The shoulder servo of a small fruit-picking arm needs a post on the arm's turntable. Heights count from the shoulder axis, which is also the servo's shaft.

- Turntable disc: 92 across, top at −63. Two countersunk M3 holes from below, 14 either side of centre, on a line 30.4 from the disc's middle. The post stands over that line.
- Servo: pushed in from outside, its lugs on the post's outer face. Case 53 × 26, reaching from +13 to −40. Four M3 screws at heights +17.5 and −44.5, 7.5 either side of centre.
- The moving arm's plate runs 13 inside the outer face.
- Shoulder torque: 3.4 N m at stall, all taken here.
- Open to the weather. Quantity: one.

This is a flat job: a plate on edge with a window for the servo. I laser-cut it from 5 mm 6061-T6, then drill and tap it.

The foot decides the thickness. Two M3 threads go up into the plate's edge, and 5 mm leaves 1 mm beside each. At stall those screws see 3400 / 28 = 121 N. The same thickness gives the four servo screws full threads without nuts, and 8 mm stays free in front of the moving arm.

The plate is 42 wide and 91 high, from −63 to +28. Its window is 53.5 × 26.5, which gives the case 0.25 all round and leaves a 7.75 strip on each side. The servo's screw pairs are 62 apart, so 3.4 N m pushes the upper pair sideways with 55 N. Each strip carries half of that down the window's 53.5, held at both ends: 27.5 × 53.5 / 2 = 736 N mm on 5 × 7.75² / 6 = 50 mm³, or 15 MPa. The pull and push along the strips add under 2 MPa, and 6061-T6 yields at about 275. Above the window 14.75 remains for the upper pair of screws.

The part in CadQuery (millimetres):

```python
"""Near upright: the shoulder servo's post, lying on its outer face (z = 0). x is the height from the shoulder axis, y runs across the post."""

import cadquery as cq

PITCH = {3: 0.5}  # ISO metric coarse
SHEET = 1.0
SILL = 80
LARGE = {"length": 53, "width": 26, "shaft": 13, "hole": 4.5, "hole_y": (-7.5, 7.5)}
SERVO_PLAY = 0.25
DECK_Z = SILL + SHEET
PEDESTAL = (92, 132, 55)
TOP_Z = DECK_Z + PEDESTAL[2]
DISC_T = 5
RING_H = 13.5
DISC_GAP = 0.5
HUB_H = RING_H + DISC_GAP
DISC_Z = TOP_Z + HUB_H + DISC_T
SHOULDER_Z = 218
UPRIGHT_W, UPRIGHT_T, UPRIGHT_OVER, UPRIGHT_SCREW = 42, 5, 28, 14


def lug_holes(servo):
    return [(x, y) for x in (-servo["shaft"] - servo["hole"], servo["length"] - servo["shaft"] + servo["hole"]) for y in servo["hole_y"]]


UPRIGHT_FOOT = DISC_Z - SHOULDER_Z


def span(x0, x1, width, t):
    """A plate from x0 to x1, centred on the x axis."""
    return cq.Workplane("XY").center((x0 + x1) / 2, 0).rect(x1 - x0, width).extrude(t)


def blind_tap(d, depth, at):
    """A blind thread along x. It has two pitches of core hole and the drill's point under it."""
    core, core_depth = d - PITCH[d], depth + 2 * PITCH[d]
    return (
        cq.Workplane("XY", origin=at)
        .polyline([
            (0, 0),
            (0, d / 2),
            (depth, d / 2),
            (depth, core / 2),
            (core_depth, core / 2),
            (core_depth + 0.3 * core, 0),
        ])
        .close()
        .revolve(360, (0, 0, 0), (1, 0, 0))
    )


t = UPRIGHT_T

servo_window = span(
    LARGE["shaft"] - LARGE["length"] - SERVO_PLAY,
    LARGE["shaft"] + SERVO_PLAY,
    LARGE["width"] + 2 * SERVO_PLAY,
    t,
).edges("|Z").fillet(1.5)

lug_taps = (
    cq.Workplane("XY")
    .pushPoints([(-x, y) for x, y in lug_holes(LARGE)])
    .circle(3 / 2)
    .extrude(t)
)

plate = span(UPRIGHT_FOOT, UPRIGHT_OVER, UPRIGHT_W, t).cut(servo_window).cut(lug_taps)

for y in (-UPRIGHT_SCREW, UPRIGHT_SCREW):
    plate = plate.cut(blind_tap(3, 8, (UPRIGHT_FOOT, y, t / 2)))

result = plate
```
